- Window for a position lamp on each of a drone's four arms; 12,000 a year.
- It closes an opening of 4.8 × 6.6 mm, corner radius 0.9, that narrows inward by 1° a side and is 3.4 mm deep.
- Round the opening is a flat face. The smallest of the four measures 7.0 × 8.8 mm, and the window must not overhang it.
- The lamp, 4.2 × 3.4 × 1 mm and 0.2 W, has no other holder: it is carried on the back of the window, inside the opening.
- Light must get out, dust must stay out, and knocks in a carrying case must not crack it.
- Fitted by hand, without a jig.

The window must pass light, take knocks and find its own place, so it is moulded in polycarbonate, which is tough and, though smoked, lets the lamp through, and bonded in.

A flange of 6.8 × 8.6 mm stays 0.1 mm inside the smallest face all round. It overlaps the opening by 1 mm on every side, and that rim takes the adhesive and keeps dust out. Behind it a plug of 4.6 × 6.4 mm reaches 1.4 mm in. With 0.1 mm of play a side, the plug centres the window by hand, and its flat end is large enough for the lamp to be bonded on. The 1.4 mm plug and 1 mm lamp together use 2.4 of the 3.4 mm depth.

The flange is 1.1 mm thick, with a 0.4 mm chamfer round the front so that it does not catch. The plug tapers 1° like the opening, which also frees it from a simple two-part mould split under the flange.

The part in CadQuery (millimetres):

```python
"""Lamp lens."""

import cadquery as cq

DRAFT = 1.0
LENS_W, LENS_L, LENS_T, LENS_PLUG = 6.8, 9, 1.1, (4.6, 6.4, 1.4)


def pad(plane, w, h, r, length, draft=0):
    """A rounded rectangle that rises from the plane with draft; a negative length sinks it."""
    outline = cq.Sketch().rect(w, h).vertices().fillet(r)
    return cq.Workplane(plane).placeSketch(outline).extrude(length, taper=draft)


lens = (
    cq.Workplane("XY")
    .rect(LENS_W, LENS_L - 0.4)
    .extrude(LENS_T)
    .edges("|Z")
    .fillet(1.6)
    .faces(">Z")
    .edges()
    .chamfer(0.4)
    .union(pad("XY", *LENS_PLUG[:2], 0.9, -LENS_PLUG[2], DRAFT))
)

result = lens
```
